- Purpose: join a lifting fork to two links and guide all three in a straight upright line.
- Datum: the clamp's middle plane.
- Fork: 14 mm thick, central, 10 mm bore, pulling up with 7.85 kN. When a plate is raised from flat, it pushes up with 7 kN and sideways, either way, with 11 kN.
- Links: 10 mm bores, from 7.5 to 12.5 mm each side. They pull down and, together, up to 4.9 kN sideways.
- Guides: an upright groove in each side plate, 6.5 mm wide and 6 mm deep, starting 13 mm from the middle.
- Fitting: the pin goes in endways through a 10 mm hole in a plate, after fork and links are in place.
- Slides at every lift, greased; 3,000 a year.

The pin must pass a 10 mm hole, so nothing on it may be larger than its round. It is a plain 9.8 mm pin, 37.4 mm long, which leaves 0.3 mm to each groove's floor.

Beyond 12.5 mm from the middle each end has two flats, 6.2 mm apart, that run in the grooves. In a straight lift they spread the side thrust over about 5.2 × 7.6 mm: 2,450/39.5 = 62 MPa. A round end would bear on a line.

In the same lift, fork and links bend the pin most: 3.93 kN × 6.5 mm on a section modulus of 92 mm³ gives 276 MPa, and the side thrust, square to it, raises this to about 310 MPa. Raising a plate from flat is harder on it: the grooves then take up to 16 kN, about 200 MPa on the flats, and I estimate 900 MPa of bending. That calls for 42CrMo4, hardened and tempered to 38 HRC. The pin is turned, the flats are milled, and the round is ground after hardening.

CAD program (CadQuery, mm):

```python
"""Shackle pin."""

import cadquery as cq

END_PLAY = 0.3
CHAMFER = 0.5
QUENCH_PLAY = 0.2  # in a hardened bore that is not ground
GAP = 26
PIN_D = 10
GROOVE_W = 6.5
GROOVE_DEPTH = 6
LINK_T = 5
LINK_GAP = 15
FLATS = GROOVE_W - END_PLAY  # of the shackle pin
LINK_PIN_L, SHACKLE_L = LINK_GAP + 2 * LINK_T, GAP + 2 * (GROOVE_DEPTH - END_PLAY)

pin = (
    cq.Workplane("XY")
    .cylinder(SHACKLE_L, (PIN_D - QUENCH_PLAY) / 2)
    .edges("%CIRCLE")
    .chamfer(CHAMFER)
)
flats = (
    cq.Workplane("XZ")
    .rarray(FLATS + PIN_D, LINK_PIN_L + PIN_D, 2, 2)
    .rect(PIN_D, PIN_D)
    .extrude(PIN_D, both=True)
)

result = pin.cut(flats)
```
